A rotary joint that turns up to 170° each way must know at power-up on which side of its zero it stands. This part turns with the joint's M30 spindle and works a fixed Hall vane switch, whose 5 mm slot opens toward the axis: its tips lie at a radius of 41.2 mm and its root at 50.5 mm. The part is clamped between a 40 mm hub face and a 38 mm lock nut, and can take its angle from a keyway 4 mm wide and 2.5 mm deep in the spindle, half a turn from the switch at zero. The slot's middle lies 0.5 mm beyond the hub face. Worm grease gets everywhere; 300 are needed a year.

A Hall vane switch reads only magnetic metal, so the vane is steel DC01, zinc plated. At 1 mm thick it runs in the middle of the slot with 2 mm free on each side.

Its shape is a half disc. One edge crosses the switch at zero, so the signal is steady on one side and absent on the other, and the controller knows which way to turn at once. A single narrow flag would need a search. The other edge would arrive at 180°, beyond the joint's travel.

The radius of 47 mm goes 5.8 mm into the slot and stays 3.5 mm off its root. A full ring of 38 mm lies under the nut, and a tab 3.7 mm wide drops into the keyway, so the nut can't drag the vane round. Two windows lighten it and leave a solid 9 mm band for the switch. The blank is flat, so one laser cut makes it without tooling.

The part in CadQuery (millimetres):

```python
"""Home vane. z = 0 is the face under the lock nut; the face at z = 1 lies on the hub.

The vane also fits the other way up, but then the switch's signal is swapped between the two sides of zero.
Seen from the nut, with the tab to the right, the half disc lies below.
"""

import cadquery as cq

BEARING_ID = 30
NUT_D = 38
KEY = 4
VANE_T, VANE_R, VANE_WINDOW = 1, 47, (22, 38)

openings = (
    cq.Workplane("XY")
    .circle(VANE_WINDOW[1])
    .circle(VANE_WINDOW[0])
    .extrude(VANE_T)
    .intersect(cq.Workplane("XY").box(VANE_R, VANE_R, VANE_T, centered=False).translate((3, 6, 0)))
    .edges("|Z")
    .fillet(3)
    .mirror("YZ", union=True)
)

# a half moon tells the switch on which side of home the axis stands
blank = (
    cq.Workplane("XY")
    .moveTo(VANE_R, 0)
    .threePointArc((0, VANE_R), (-VANE_R, 0))
    .lineTo(-NUT_D / 2, 0)
    .threePointArc((0, -NUT_D / 2), (NUT_D / 2, 0))
    .close()
    .extrude(VANE_T)
    .edges("|Z")
    .fillet(2)
)

bore = cq.Workplane("XY").circle(BEARING_ID / 2 + 0.15).extrude(VANE_T)
tab = cq.Workplane("XY").center(BEARING_ID / 2, 0).rect(3.6, KEY - 0.3).extrude(VANE_T)

vane = blank.cut(bore).union(tab).cut(openings)

result = vane
```
